- Stands a 27 kg charging cabinet on a concrete floor and anchors it there; one foot on each side.
- Datum: floor, and the cabinet's middle plane.
- The cabinet is 600 mm wide and 202 mm deep, its underside 2 mm above the floor. Each lower corner is cut off by a slope that rises 56 mm from 220 to 300 mm out.
- The 1.5 mm sheet of that slope has two 6.6 mm holes, 261 mm out and 30.5 mm up, 55 mm ahead of and behind the middle. M6 screws come through from inside.
- Floor anchors are M8, driven from above with the cabinet in place. The bay ends 400 mm out.
- A person may lean on the top, 550 mm up, with 200 N.
- 400 feet a year.

The space under the sloping corner is a wedge, so the foot is one too. Its section is the same all along, which suits an aluminium profile sawn to 176 mm, a little less than the cabinet's depth.

The inner face follows the slope from 228 to 284 mm out and supports the thin sheet over a broad area. Two M6 holes, 14 mm deep and square to that face, take the screws from inside.

The foot runs out to 352 mm, which puts the anchors 334 mm out, beyond the cabinet's side, where a drill reaches them from above. Counterbores sink their heads to a seat 10 mm above the floor. These are 20 mm wide, since an M8 anchor's washer takes 16 mm and a 13 mm socket is about 18 mm outside. At 15 mm neither would go in, and the anchors couldn't be tightened. The width leaves 2 mm of wall toward the foot's ends.

The anchors stand 152 mm apart. A push of 200 N at 550 mm is 110 N m, or about 360 N on each of the two pulled anchors, even without the cabinet's weight. The outer corners are rounded 10 mm for passing shoes.

CAD program (CadQuery, mm):

```python
"""Charger foot: x out from the cabinet's middle, y up from the floor, and z, which the code calls UP, along the cabinet's depth from its middle."""

import math
import cadquery as cq

DOCK = (600, 552)
DOCK_CUT = (80, 56)
DOCK_Z = 278
FOOT_X, FOOT_L, FOOT_TIP, FOOT_RIDGE, FOOT_ANCHOR = 352, 176, 10, 16, (334, 76)
FOOT_SCREW, FOOT_SCREW_Y = 48, 55  # along the lower corner cut from its top
CLEAR = {3: 3.4, 4: 4.5, 5: 5.5, 6: 6.6, 8: 9, 10: 11, 12: 12.5}  # clearance holes
ENDS = (-1, 1)
UP = (0, 0, 1)


def foot_screw_plane():
    """On the outside of the lower corner cut, z into the charger; x along its depth, from the middle."""
    slant = math.atan2(DOCK_CUT[1], DOCK_CUT[0])
    origin = (DOCK[0] / 2 - FOOT_SCREW * math.cos(slant), DOCK_Z + DOCK_CUT[1] - DOCK[1] / 2 - FOOT_SCREW * math.sin(slant), 0)
    return cq.Plane(origin=origin, xDir=UP, normal=(-math.sin(slant), math.cos(slant), 0))


def foot_section():
    """Wedge under the charger's lower corner: across from the charger's middle, and above the floor."""
    slope, low = DOCK_CUT[1] / DOCK_CUT[0], DOCK_Z - DOCK[1] / 2
    heel, ridge = DOCK[0] / 2 - DOCK_CUT[0] + 8, DOCK[0] / 2 - FOOT_RIDGE
    height = lambda x: low + (x - DOCK[0] / 2 + DOCK_CUT[0]) * slope
    return [(heel, 0), (FOOT_X, 0), (FOOT_X, FOOT_TIP), (ridge, height(ridge)), (heel, height(heel))]


result = (
    cq.Workplane("XY")
    .polyline(foot_section())
    .close()
    .extrude(FOOT_L / 2, both=True)
    .edges("|Y")
    .edges(">X")
    .fillet(10)
    # floor anchors, with room for their washers and a 13 mm socket
    .copyWorkplane(cq.Workplane("ZX", origin=(0, DOCK_CUT[1], 0)))
    .pushPoints([(end * FOOT_ANCHOR[1], FOOT_ANCHOR[0]) for end in ENDS])
    .cboreHole(CLEAR[8], 20, DOCK_CUT[1] - FOOT_TIP)
    .copyWorkplane(cq.Workplane(foot_screw_plane()))
    .pushPoints([(end * FOOT_SCREW_Y, 0) for end in ENDS])
    .hole(6, 14)
)
```
